This wall closes the nose end of a sealed robot body and ties its two sides together. Measure from its inner face, on the centre line, at axle height; forward is out.

The side walls' inner faces are at ±82 mm. They are 8 mm thick and end 8 mm forward. The floor's top is 19 mm below the datum; it is 3 mm thick and ends 7.85 mm forward. The lid lies 20 mm above and reaches 10 mm forward. Two M3 screws come through each side at heights ±12 and enter 8 mm; two come up through the floor at ±42 across and enter 5 mm. All are 5 mm forward. Foam 2.5 mm wide, 2 mm thick when fitted, runs round all four inner edges.

Inside, a nose block 35 mm wide bears on the middle. Its M4 screw enters from the front, 13 mm to the robot's left and 10 mm down.

The floor may hang 400 N on this wall. IP54, 40 a year, and every gram counts.

Everything is set by what meets at the edges, so I mill the wall from 10 mm flat 6061-T6 bar in three steps. The inner 2.5 mm measures 160 × 35 mm and leaves the foam's rebate. The next 5.5 mm fits between the sides at 164 × 39. The outer 2 mm spreads to 180 × 42 and covers the ends of sides and floor.

The edge threads are blind, because they lie outside the foam: 8.5 mm of full thread at the sides and 5.5 mm below, each 0.5 mm more than its screw enters. At 200 N a screw, the lower threads see about 200 / (π × 3 × 5 / 2) = 8 MPa.

Two pockets, 46 × 25 mm and 7.5 mm deep, save about 46 g and leave a 2.5 mm skin. They stop short of the threads and leave 46 mm solid in the middle for the nose block. Its 4.3 mm screw hole has an O-ring seat in the outer face.

The part in CadQuery (millimetres):

```python
"""Front wall."""

import cadquery as cq

PITCH = {3: 0.5, 4: 0.7, 6: 1.0, 12: 1.0, 16: 1.5}
TAP_LEAD, RUN_OUT = 2.5, 2  # pitches: the tap's lead beyond the full thread, and the drilled hole beyond that
SEAL_W = 2.5
SEAL_FITTED = 2
RING_SEAT = 0.8
RING_ROOM = 2.4
SMALL_RING = 4
BODY_W = 180
BODY_H = 44
AXLE_Z = 35
LID_T = 2
FLOOR_T, SIDE_T, END_T = 3, 8, 10
END_LIP = 2  # the end walls cover the ends of the sides and the floor
BOTTOM_Z, TOP_Z = AXLE_Z - BODY_H / 2, AXLE_Z + BODY_H / 2
FLOOR_Z, LID_Z = BOTTOM_Z + FLOOR_T, TOP_Z - LID_T
WALL_H = LID_Z - FLOOR_Z
WALL_FOOT, WALL_MID = FLOOR_Z - AXLE_Z, FLOOR_Z + WALL_H / 2 - AXLE_Z  # from the axles' height
INNER_Y = BODY_W / 2 - SIDE_T
SCREW_INSET = 5  # from a wall's inner face to the screws in its edge, which lie outside the seal
CORNER_SCREW_RISE = 12  # above and below the axle
END_SCREWS_Y = (-42, 42)  # under the floor
FLOOR_THREAD = 5.5
CORNER_THREAD = 8.5
WALL_SKIN = 2.5
WALL_POCKET_R = 4.5
END_POCKET = (46, 25)
END_POCKET_Y = 46
END_POCKET_FOOT = WALL_FOOT + 10  # keeps the jig-drilled holes under it blind, since they lie outside the seal
FRONT_SCREW_Y = -13
FRONT_SCREW_Z = 25
FRONT_SCREW_HOLE = 4.3
UP = (True, True, False)


def grid(span):
    """The four corners of a rectangle about the origin."""
    return [(i * span[0] / 2, j * span[1] / 2) for i in (-1, 1) for j in (-1, 1)]


def facing(point, way):
    """A place whose z axis points the given way, out of the face."""
    return cq.Workplane(cq.Plane(origin=point, normal=way))


def tapped(body, place, d, depth):
    """A blind hole with that depth of full thread, then the tap's lead and the drilled run-out."""
    return (
        body.copyWorkplane(place)
        .pushPoints([(0, 0)])
        .hole(d, depth + TAP_LEAD * PITCH[d])
        .copyWorkplane(place)
        .pushPoints([(0, 0)])
        .hole(d - PITCH[d], depth + (TAP_LEAD + RUN_OUT) * PITCH[d])
    )


def wall_pockets(size, centres, wall_t):
    """Pockets in a wall's inner face."""
    return (
        cq.Workplane("XY")
        .pushPoints(centres)
        .rect(*size)
        .extrude(wall_t - WALL_SKIN)
        .edges("|Z")
        .fillet(WALL_POCKET_R)
    )


FRONT_POCKETS = [(s * END_POCKET_Y, END_POCKET_FOOT + END_POCKET[1] / 2) for s in (-1, 1)]
FRONT_SCREW = (-FRONT_SCREW_Y, FRONT_SCREW_Z - AXLE_Z)


def end_wall():
    """What both end walls share. The inner face is z = 0, the axles' height y = 0."""
    seal_land = cq.Workplane("XY", origin=(0, WALL_MID, 0)).box(
        2 * (INNER_Y - SEAL_FITTED), WALL_H - 2 * SEAL_FITTED, SEAL_W, centered=UP
    )
    plug = cq.Workplane("XY", origin=(0, WALL_MID, SEAL_W)).box(
        2 * INNER_Y, WALL_H, END_T - END_LIP - SEAL_W, centered=UP
    )
    lip = cq.Workplane("XY", origin=(0, WALL_MID - FLOOR_T / 2, END_T - END_LIP)).box(
        BODY_W, WALL_H + FLOOR_T, END_LIP, centered=UP
    )
    wall = seal_land.union(plug).union(lip)
    for s, v in grid((2, 2)):
        wall = tapped(wall, facing((s * INNER_Y, v * CORNER_SCREW_RISE, SCREW_INSET), (s, 0, 0)), 3, CORNER_THREAD)
    for y in END_SCREWS_Y:
        wall = tapped(wall, facing((y, WALL_FOOT, SCREW_INSET), (0, -1, 0)), 3, FLOOR_THREAD)
    return wall


result = (
    end_wall()
    .cut(wall_pockets(END_POCKET, FRONT_POCKETS, END_T))
    .copyWorkplane(cq.Workplane("XY", origin=(0, 0, END_T)))
    .pushPoints([FRONT_SCREW])
    .cboreHole(FRONT_SCREW_HOLE, SMALL_RING + RING_ROOM, RING_SEAT)  # a flat seat for an O-ring round the screw
)
```
